A link keeps the two feed arms of a harvester head moving together. At each end it turns on one of these pins, in a fork on the arm.

- Fork: two 12 mm plates, 21 mm apart, with 30 mm holes.
- Link: 20 mm thick, with a greased bronze bush of 30 mm bore.
- Worst load: 66 kN across the pin, when one arm is blocked.
- Only 8 mm is free beyond the fork's outer plate on the side from which the pin is fitted, and the pin must first pass a round opening of 52 mm there.
- A 6 mm locking pin stands in that outer plate, 22 mm from the axis, and must keep the pin from turning.
- The other side can be reached with a spanner.
- Fitters must be able to remove it in the forest.

Yearly need: 120 pins.

The load crosses the pin at two planes, and the link's bush rubs on it, so it needs strength and a hard surface. It is 42CrMo4, turned, hardened by induction and ground to 29.95 mm, which slips into the 30 mm holes.

At the weaker plane an M12 thread hollows the pin: 33,000 / (707 - 113) = 56 MPa. Bending adds about 145 MPa in the middle. Both are low for this steel.

The head is 48 mm in diameter, so it passes the opening, and 5 mm thick, which leaves 3 mm of the free space. A 6.5 mm notch in its rim takes the locking pin.

The body is 45.5 mm long against a 45 mm fork. The washer and M12 screw at the far end therefore clamp on the pin and not on the fork, and the pin keeps 0.5 mm of end play. Chamfers at the tip guide it through the bush.

The model, in build123d:

```python
"""Tie pin."""

import math
from build123d import *

LEFT, RIGHT = SIDES = (-1, 1)
PLAY = 0.05  # off the shaft in running and slip fits
LEAD = 1  # lead-in chamfers
PIN_D = 25
SMALL_PIN_D = 16
TIE_PIN_D = 30
PIN_HEAD_T = 5
END_PLAY = 0.5
KEEPER_D = 6
NOTCH_W = 6.5
KEPT = {SMALL_PIN_D: (32, 14.5), PIN_D: (42, 19.5), TIE_PIN_D: (48, 22)}
LUG_T = 12
TIE_GAP = 21


def rounded_path(corners, closed=False):
    """Lines and arcs along corners (x, y) or (x, y, radius)."""
    points, stops = [Vector(c[0], c[1]) for c in corners], []
    for k, (corner, p) in enumerate(zip(corners, points)):
        if len(corner) < 3 or not corner[2] or not closed and k in (0, len(points) - 1):
            stops.append((p, None, p))
            continue
        back, on = (points[k - 1] - p).normalized(), (points[(k + 1) % len(points)] - p).normalized()
        half = math.radians(back.get_angle(on)) / 2
        reach = corner[2] / math.tan(half)
        stops.append((p + back * reach, p + (back + on).normalized() * corner[2] * (1 / math.sin(half) - 1), p + on * reach))
    edges = []
    for (start, middle, end), after in zip(stops, stops[1:] + [stops[0] if closed else None]):
        if middle is not None:
            edges.append(Edge.make_three_point_arc(start, middle, end))
        if after and (after[0] - end).length > 1e-6:
            edges.append(Edge.make_line(end, after[0]))
    return edges


def upright(edges):
    face = Face(Wire(edges))
    return face if face.normal_at().Z > 0 else -face


def outline(corners):
    """A polygon with rounded corners."""
    return upright(rounded_path(corners, closed=True))


def window(x0, x1, y0, y1, r=0):
    return outline([(x0, y0, r), (x1, y0, r), (x1, y1, r), (x0, y1, r)])


def rod(d, z0, z1, *places, on=Plane.XY, mode=Mode.ADD):
    """Round bosses along the normal of a plane."""
    for x, y in places or [(0, 0)]:
        add(Solid.make_cylinder(d / 2, abs(z1 - z0), Plane(on.from_local_coords((x, y, min(z0, z1))), on.x_dir, on.z_dir)), mode=mode)


def bore(d, z0, z1, *places, on=Plane.XY):
    rod(d, z0, z1, *places, on=on, mode=Mode.SUBTRACT)


def block(x0, x1, y0, y1, z0, z1, mode=Mode.ADD):
    add(Solid.make_box(x1 - x0, y1 - y0, z1 - z0, Plane((x0, y0, z0))), mode=mode)


def spun(profile):
    """Turns a half section, given as (diameter, z) or (diameter, z, radius), about Z."""
    revolve(Plane.XZ * outline([(d / 2, *rest) for d, *rest in profile]), Axis.Z)


def flats(head, z0, z1):
    """Two flats on a round head, given as (diameter, width across)."""
    for s in SIDES:
        block(*sorted((s * head[1] / 2, s * head[0])), -head[0], head[0], z0, z1, mode=Mode.SUBTRACT)


TIE_GRIP = TIE_GAP + 2 * LUG_T
d = TIE_PIN_D
grip = TIE_GRIP
thread = 12
flatted = None
end_play = END_PLAY
head_t = PIN_HEAD_T

head, journal, tip = (flatted or KEPT[d])[0], d - PLAY, -grip - end_play
with BuildPart() as pin:
    spun([(0, tip), (journal - 2 * LEAD, tip), (journal, tip + LEAD), (journal, 0), (head, 0), (head, head_t - LEAD), (head - 2 * LEAD, head_t), (0, head_t)])
    bore(thread, tip, tip + 2.2 * thread)
    if flatted:
        flats(flatted, 0, head_t)
    else:
        extrude(window(KEPT[d][1] - NOTCH_W / 2, head, -NOTCH_W / 2, NOTCH_W / 2, KEEPER_D / 2), head_t, dir=(0, 0, 1), mode=Mode.SUBTRACT)

result = pin.part
```
